- Plain bearing for the rotor of a small 12 V motor; the same part serves front and rear.
- Shaft: hardened and ground, 2.02 mm.
- Front seat: steel, 5.20 across, 2.0 long. Rear seat: nylon, 5.17 across, 3.5 deep, with a stop at its end.
- At the front there is 3.9 mm between the pinion and the rotor's thrust washer.
- Up to 9,900 rpm, both directions.
- Radial load at the front: about 6 N running at 6,800 rpm, and 13 N stalled.
- No re-oiling in service.
- 60,000 a year.

At 6,800 rpm the shaft's surface moves at 0.72 m/s. Six newtons over 2.02 x 3.1 mm of bore is about 1 MPa, so the product is 0.7 MPa m/s. Porous bronze filled with oil carries that without service, and a ball bearing would only add cost.

The powder is pressed, sintered and sized. The outside is 5.22: 0.02 tight in steel and 0.05 in nylon, which yields more. The bore is 2.05 once fitted, for 0.03 of play. Since pressing-in closes the bore slightly, the loose bush is made 0.01 wider and fitted on a sizing mandrel.

A length of 3.5 fills the rear seat and still fits between pinion and washer at the front. Both ends are alike, so the bush can't go in backward. Each 0.2 mm chamfer ends in a 0.1 mm land, because a punch with a feather edge would chip.

The part in build123d (millimetres):

```python
"""Motor bush."""

from build123d import *

BUSH_CHAMFER, BUSH_LAND = 0.2, 0.1
MOTOR_BUSH_D = 5.22
MOTOR_BUSH_BORE = 2.05
MOTOR_BUSH_L = 3.5


def turned(points):
    """A solid of revolution about Z from (radius, height) corners."""
    with BuildPart() as solid:
        with BuildSketch(Plane.XZ):
            with BuildLine():
                Polyline(*points, close=True)
            make_face()
        revolve(axis=Axis.Z)
    return solid.part


outside = MOTOR_BUSH_D
bore = MOTOR_BUSH_BORE
length = MOTOR_BUSH_L
land = BUSH_LAND

r0, r1, c = bore / 2, outside / 2, BUSH_CHAMFER
end = [(r0, c), (r0 + land, c), (r0 + land + c, 0), (r1 - land - c, 0), (r1 - land, c), (r1, c)]

result = turned([*end, *[(r, length - z) for r, z in reversed(end)]])
```
